The chassis of a sheltered micro servo, 200,000 a year, lies between seams at heights 2.3 and 18.6 mm (from the bottom cover's underside; x from its middle) within a 31 × 12.5 mm opening, and four 1.6 mm screws pass it at 26.6 × 8.5 mm. From below it takes a 10 × 8 × 15 mm motor (x = -7.35, 3 mm nose), a 9 × 8 × 4 mm potentiometer (x = 4.7, top at 12), a board whose top is at 2.05, and a 3.6 × 1.2 mm ribbon leaving at 5.9. Above, it holds gear pins of 1.38 and 1.18 mm at x = -1.75 and -7.5, with gears starting at 18.9 (a 9.6 mm wheel, driven by the motor's pinion) and 21.5, and a 1.96 mm output journal at x = 4.7, round which a 1.5 mm pin, bare from 22.35 to 24.35, circles at 3.2 mm radius and must stop at ±93° from +x against 106 N. Above the deck the output shaft is 2.8 mm thick and stands on it with its shoulder; below, a 3.4 mm coupling joins it to the potentiometer. The top case, 29.7 × 11.7 mm at the seam with 1 mm walls, slips over lips on the deck, and a tongue on the bottom cover squeezes the ribbon to 1 mm in its notch.

One moulding in PA6-GF30 locates every axis at the deck, and the volume pays for its mould. It is cored from below, which leaves a 1.3 mm deck over the motor.

The short pin stands almost on the motor's axis, so a hood over the pinion carries it, open toward the wheel. Both pins sit in blind holes only 0.01 mm tight, to spare the nylon. The output journal gets a 2.0 mm bore, 1.7 mm long, through the deck and a shallow boss under it.

A horseshoe block 5.6 mm high stops the circling pin. Its track ends in two cradles, and both walls of the track tie them back. The floor lies 0.2 mm under the pin. Where it is cored for even walls, the slot is 1.1 mm wide, too narrow for the pin to fall in.

Ribs clock the motor by its flats, and their 0.25 mm feet hold the board off the can. A notch in the end wall lets the ribbon out.

CAD program (CadQuery, mm):

```python
"""Middle case."""

import math
import cadquery as cq

LENGTH, WIDTH, CORNER_R = 30, 12, 1
TOP_LENGTH, TOP_WIDTH = 29.7, 11.7  # at the upper seam, after the draft
LOW_SEAM = 2.3
SEAM = 18.6
DRAFT = 0.5
STEEP_DRAFT = 5
WALL, RIB, INSIDE_R, FLOOR_R = 1, 0.8, 0.45, 0.25
SCREW_PITCH_X = 26.6
SCREW_PITCH_Y = 8.5
SCREW_CLEAR_D = 1.7
POST_R = 1.8
GUIDE_H = 2
GUIDE_T = 1.2
LIP_PLAY = 0.1
END_LIP_W = 4
SIDE_LIP_X = 10
SIDE_LIP_L = 2
LEAD_Z = 5.9
NOTCH_W = 3.8
RIM = 0.4
RIM_BOTTOM = 4.8
GRIP_GAP = 1  # the notch and the cover's tongue squeeze the ribbon
NOTCH_TOP = LEAD_Z + GRIP_GAP / 2
FIRST_WHEEL_TIP_D = 9.6
MOTOR_CENTRES, PIN_CENTRES, OUTPUT_CENTRES = 5.6, 5.75, 6.45
END_PLAY = 0.15
TIP_ROOM = 0.2
LEAD_IN = 0.1
LONG_BORE = 1.4
SHORT_BORE = 1.2
PIN_PLAY = 0.02
PIN_PRESS = 0.01
LONG_PIN_D, SHORT_PIN_D = LONG_BORE - PIN_PLAY, SHORT_BORE - PIN_PLAY
OUTPUT_X = 4.7
LONG_PIN_X = OUTPUT_X - OUTPUT_CENTRES
SHORT_PIN_X = LONG_PIN_X - PIN_CENTRES
MOTOR_X = LONG_PIN_X - MOTOR_CENTRES
TAIL_D = 2.8
TAIL_BORE = 2
TAIL_BORE_L = 1.7
OUTPUT_Z = 24.35
TRAVEL = 90
OVERTRAVEL = 3
STOP_R = 3.2
STOP_PIN_D = 1.5
STOP_PIN_L = 5
STOP_PIN_IN = 3
STOP_ANGLE = TRAVEL + OVERTRAVEL
MOTOR_D = 10
MOTOR_FLATS = 8
MOTOR_L = 15
NOSE_D = 3
DECK_UNDER = LOW_SEAM + MOTOR_L
POT_D = 9
POT_FLATS = 8
COUPLING_L = 4.4
COUPLING_FLOAT = 0.2
TANG_TOP = SEAM - TAIL_BORE_L - LEAD_IN
COUPLING_Z = TANG_TOP - COUPLING_FLOAT - COUPLING_L
POT_Z = COUPLING_Z - COUPLING_FLOAT
INSULATOR_T = 0.25
FIT, PILOT_PLAY, LONG_BOSS_D, SHORT_BOSS_D, THRUST_H, FLOOR = 0.1, 0.01, 3.2, 2.9, 0.3, 0.35
HOOD_D, HOOD_UNDER, HOOD_TOP = 4.7, 20, 21.5
STOP_BLOCK_D, STOP_BLOCK_BACK, TRACK_W, TRACK_ANGLE, CRADLE_D, CORING_ANGLE, CORING_W = 10.1, 2.7, 1.8, 85, 1.6, 40, 1.1
MOTOR_RIB_PITCH = 4
BOARD_RIB_X = 9.2
PARTITION_H = 6
POT_POCKET_H = 3
POT_SEAT_PITCH = 5
FIRST_Z = SEAM + THRUST_H
LONG_PIN_Z, SHORT_PIN_Z = DECK_UNDER + FLOOR, HOOD_UNDER + FLOOR
STOP_BLOCK_TOP, STOP_PIN_Z = OUTPUT_Z - END_PLAY, OUTPUT_Z + STOP_PIN_IN - STOP_PIN_L


def level(z, x=0):
    return cq.Workplane("XY", origin=(x, 0, z))


def lean(height, angle=DRAFT):
    return height * math.tan(math.radians(angle))


def polar(radius, angle):
    return radius * math.cos(angle), radius * math.sin(angle)


def cone(x, y, z, bottom_r, top_r, height):
    return cq.Solid.makeCone(bottom_r, top_r, height, cq.Vector(x, y, z))


# The six ribs on the side walls: four clock the motor by its flats, and all carry the board
RIB_XS = (MOTOR_X - MOTOR_RIB_PITCH / 2, MOTOR_X + MOTOR_RIB_PITCH / 2, BOARD_RIB_X)
RIB_FACE = MOTOR_FLATS / 2 + FIT + lean(MOTOR_L)


def room_plan(height):
    """The inside of the case at a height above the lower seam, between its walls, its ribs and its four screw posts."""
    inset = lean(height)
    end, side = LENGTH / 2 - WALL - inset, WIDTH / 2 - WALL - inset
    post_x, post_y = SCREW_PITCH_X / 2 - POST_R - inset, SCREW_PITCH_Y / 2 - POST_R - inset
    inside_r, post_r, rib_r = INSIDE_R - inset, POST_R + inset, FLOOR_R + inset
    rib, face = RIB / 2 + inset, RIB_FACE - inset

    # Square corners, each with its radius
    half = [(end, post_y, inside_r), (post_x, post_y, post_r), (post_x, side, inside_r)]
    for x in sorted(RIB_XS, reverse=True):
        half += [(x + rib, side, 0), (x + rib, face, rib_r), (x - rib, face, rib_r), (x - rib, side, 0)]
    half += [(-post_x, side, inside_r), (-post_x, post_y, post_r), (-end, post_y, inside_r)]
    corners = half + [(x, -y, r) for x, y, r in reversed(half)]
    corners = corners[3:] + corners[:3]  # start at a sharp one

    plan = level(LOW_SEAM + height).moveTo(*corners[0][:2])
    for i in range(1, len(corners)):
        x, y, r = corners[i]
        if r == 0:
            plan = plan.lineTo(x, y)
            continue
        corner = cq.Vector(x, y)
        back = (cq.Vector(*corners[i - 1][:2]) - corner).normalized() * r
        ahead = (cq.Vector(*corners[(i + 1) % len(corners)][:2]) - corner).normalized() * r
        start, finish = corner + back, corner + ahead
        middle = corner + (back + ahead) * (1 - math.sqrt(0.5))
        plan = plan.lineTo(start.x, start.y).threePointArc((middle.x, middle.y), (finish.x, finish.y))
    return plan.close().val()


def track_plan(z, degrees, width):
    """A curved slot along the stop pin's path, to so many degrees each way."""
    a, r = math.radians(degrees), width / 2
    inner_x, inner_y = polar(STOP_R - r, a)
    outer_x, outer_y = polar(STOP_R + r, a)
    tip_x = STOP_R * math.cos(a) - r * math.sin(a)
    tip_y = STOP_R * math.sin(a) + r * math.cos(a)
    return (
        level(z, OUTPUT_X)
        .moveTo(outer_x, -outer_y)
        .threePointArc((STOP_R + r, 0), (outer_x, outer_y))
        .threePointArc((tip_x, tip_y), (inner_x, inner_y))
        .threePointArc((STOP_R - r, 0), (inner_x, -inner_y))
        .threePointArc((tip_x, -tip_y), (outer_x, -outer_y))
        .close()
        .val()
    )


def track(top, floor, degrees, width):
    """A drafted track, with its full width at the top."""
    return cq.Solid.makeLoft(
        [track_plan(floor, degrees, width - 2 * lean(top - floor)), track_plan(top, degrees, width)], True
    )


def stop_block():
    """A horseshoe round the output shaft, with a track for the stop pin. Both walls of the track tie its end cradles back."""
    track_floor, bore = STOP_PIN_Z - TIP_ROOM, TAIL_D + 2 * FIT
    cradle_play = (CRADLE_D - STOP_PIN_D) / 2 - lean(STOP_BLOCK_TOP - STOP_PIN_Z)
    cradle_x, cradle_y = polar(STOP_R, math.radians(STOP_ANGLE) - cradle_play / STOP_R)

    block_r, bore_r = STOP_BLOCK_D / 2, bore / 2
    free = FIRST_WHEEL_TIP_D / 2 + TIP_ROOM
    back_x = OUTPUT_X - STOP_BLOCK_BACK
    block_y = math.sqrt(block_r**2 - STOP_BLOCK_BACK**2)
    wheel_y = math.sqrt(free**2 - (back_x - LONG_PIN_X) ** 2)
    mouth_x = LONG_PIN_X + math.sqrt(free**2 - bore_r**2)
    mid_x, mid_y = polar(free, (math.asin(wheel_y / free) + math.asin(bore_r / free)) / 2)
    block = (
        level(SEAM)
        .moveTo(back_x, -block_y)
        .threePointArc((OUTPUT_X + block_r, 0), (back_x, block_y))
        .lineTo(back_x, wheel_y)
        .threePointArc((LONG_PIN_X + mid_x, mid_y), (mouth_x, bore_r))
        .lineTo(OUTPUT_X, bore_r)
        .threePointArc((OUTPUT_X + bore_r, 0), (OUTPUT_X, -bore_r))
        .lineTo(mouth_x, -bore_r)
        .threePointArc((LONG_PIN_X + mid_x, -mid_y), (back_x, -wheel_y))
        .close()
        .extrude(STOP_BLOCK_TOP - SEAM, taper=DRAFT)
    )
    block = block.cut(track(STOP_BLOCK_TOP, track_floor, TRACK_ANGLE, TRACK_W))
    depth = STOP_BLOCK_TOP - track_floor
    for y in (cradle_y, -cradle_y):
        block = block.cut(cone(OUTPUT_X + cradle_x, y, track_floor, CRADLE_D / 2 - lean(depth), CRADLE_D / 2, depth))
    # Away from the cradles the track is cored down to the deck, narrower than the pin, which its floor keeps in the gear
    return block.cut(track(track_floor, SEAM, CORING_ANGLE, CORING_W))


def middle_skin():
    """The middle case before it is cored from below."""
    outline = cq.Sketch().rect(LENGTH, WIDTH).vertices().fillet(CORNER_R + lean(SEAM - LOW_SEAM))
    skin = level(LOW_SEAM).placeSketch(outline).extrude(SEAM - LOW_SEAM, taper=DRAFT)
    # Rim round the lead
    skin = skin.union(
        level(RIM_BOTTOM, LENGTH / 2)
        .rect(2 * RIM, NOTCH_W + 2 * RIM)
        .extrude(NOTCH_TOP + RIM - RIM_BOTTOM, taper=DRAFT)
    )
    # Lips that guide the top case before its seats reach the pins
    skin = skin.union(
        level(SEAM)
        .rarray(TOP_LENGTH - 2 * (WALL + LIP_PLAY) - GUIDE_T, 1, 2, 1)
        .rect(GUIDE_T, END_LIP_W)
        .extrude(GUIDE_H, taper=STEEP_DRAFT)
    )
    skin = skin.union(
        level(SEAM)
        .rarray(2 * SIDE_LIP_X, TOP_WIDTH - 2 * (WALL + LIP_PLAY) - GUIDE_T, 2, 2)
        .rect(SIDE_LIP_L, GUIDE_T)
        .extrude(GUIDE_H, taper=STEEP_DRAFT)
    )
    # Hood over the motor pinion, open toward the first wheel; it carries the short pin
    free = FIRST_WHEEL_TIP_D / 2 + TIP_ROOM
    open_x = LONG_PIN_X - free
    open_y = math.sqrt((HOOD_D / 2) ** 2 - (open_x - MOTOR_X) ** 2)
    skin = skin.union(
        level(SEAM)
        .moveTo(open_x, open_y)
        .threePointArc((MOTOR_X - HOOD_D / 2, 0), (open_x, -open_y))
        .close()
        .extrude(HOOD_UNDER + RIB - SEAM, taper=2 * DRAFT)
    )
    skin = skin.union(level(SEAM, SHORT_PIN_X).circle(SHORT_BOSS_D / 2).extrude(HOOD_TOP - SEAM, taper=2 * DRAFT))
    # Thrust face for the first gear, and a seat for each pin
    skin = skin.union(cone(LONG_PIN_X, 0, SEAM, LONG_BOSS_D / 2, LONG_BOSS_D / 2 - THRUST_H, THRUST_H))
    for x, d, mouth, floor in ((LONG_PIN_X, LONG_PIN_D, FIRST_Z, LONG_PIN_Z), (SHORT_PIN_X, SHORT_PIN_D, HOOD_TOP, SHORT_PIN_Z)):
        seat_r = (d - PIN_PRESS) / 2
        skin = skin.cut(level(floor, x).circle(seat_r).extrude(mouth - floor))
        skin = skin.cut(cone(x, 0, mouth - LEAD_IN, seat_r, seat_r + LEAD_IN, LEAD_IN))
    skin = skin.union(stop_block())
    # Lead-in for the output shaft's tail
    return skin.cut(cone(OUTPUT_X, 0, SEAM - LEAD_IN, TAIL_BORE / 2, TAIL_BORE / 2 + LEAD_IN, LEAD_IN))


def middle_room():
    """The inside of the middle case."""
    room = cq.Workplane(obj=cq.Solid.makeLoft([room_plan(0), room_plan(MOTOR_L)], True))
    room = room.faces(">Z").edges().fillet(FLOOR_R)
    # Partition beside the motor
    room = room.cut(
        level(DECK_UNDER, MOTOR_X + MOTOR_D / 2 + FIT + WALL / 2)
        .rect(WALL, WIDTH)
        .extrude(-PARTITION_H, taper=2 * DRAFT)
    )
    # Snug pocket for the potentiometer: two walls clock it by its flats, two pads centre it, and two ribs are its seat
    pocket = POT_Z - POT_POCKET_H - DECK_UNDER
    room = room.cut(
        level(DECK_UNDER, OUTPUT_X).rarray(POT_FLATS + WALL, 1, 2, 1).rect(WALL, WIDTH).extrude(pocket, taper=DRAFT)
    )
    room = room.cut(
        level(DECK_UNDER, OUTPUT_X).rarray(1, POT_D + WALL, 1, 2).rect(WALL, WALL).extrude(pocket, taper=DRAFT)
    )
    room = room.cut(
        level(DECK_UNDER, OUTPUT_X)
        .rarray(1, POT_SEAT_PITCH, 1, 2)
        .rect(POT_FLATS + WALL, WALL)
        .extrude(POT_Z - DECK_UNDER, taper=DRAFT)
    )
    # Boss and bore in which the output shaft's tail runs
    boss_z = SEAM - TAIL_BORE_L
    boss_h = DECK_UNDER - boss_z
    room = room.cut(
        cone(OUTPUT_X, 0, boss_z, POT_SEAT_PITCH / 2 - lean(boss_h, STEEP_DRAFT), POT_SEAT_PITCH / 2, boss_h)
    )
    room = room.union(level(boss_z, OUTPUT_X).circle(TAIL_BORE / 2).extrude(TAIL_BORE_L - LEAD_IN))
    # Pilot for the motor's nose, running on under the hood
    pilot_r = NOSE_D / 2 + PILOT_PLAY
    pilot_h = HOOD_UNDER - DECK_UNDER
    room = room.union(cone(MOTOR_X, 0, DECK_UNDER, pilot_r, pilot_r - lean(pilot_h), pilot_h))
    return room.union(cone(MOTOR_X, 0, DECK_UNDER, pilot_r + LEAD_IN, pilot_r - LEAD_IN, 2 * LEAD_IN))


case = middle_skin().cut(middle_room())
# Feet on the ribs stand the board off the motor
foot = cq.Sketch().rect(RIB, RIB).vertices().fillet(FLOOR_R)
for x in RIB_XS:
    for side in (-1, 1):
        case = case.union(
            cq.Workplane("XY", origin=(x, side * (RIB_FACE + RIB / 2), LOW_SEAM))
            .placeSketch(foot)
            .extrude(-INSULATOR_T, taper=STEEP_DRAFT)
        )
# Notch for the lead
notch_h = NOTCH_TOP - LOW_SEAM
case = case.cut(
    level(LOW_SEAM, LENGTH / 2)
    .rect(3 * WALL + 2 * lean(notch_h), NOTCH_W + 2 * lean(notch_h))
    .extrude(notch_h, taper=DRAFT)
)
for x in (-SCREW_PITCH_X / 2, SCREW_PITCH_X / 2):
    for y in (-SCREW_PITCH_Y / 2, SCREW_PITCH_Y / 2):
        case = case.cut(
            cone(x, y, LOW_SEAM, SCREW_CLEAR_D / 2 + lean(SEAM - LOW_SEAM), SCREW_CLEAR_D / 2, SEAM - LOW_SEAM)
        )

result = case
```
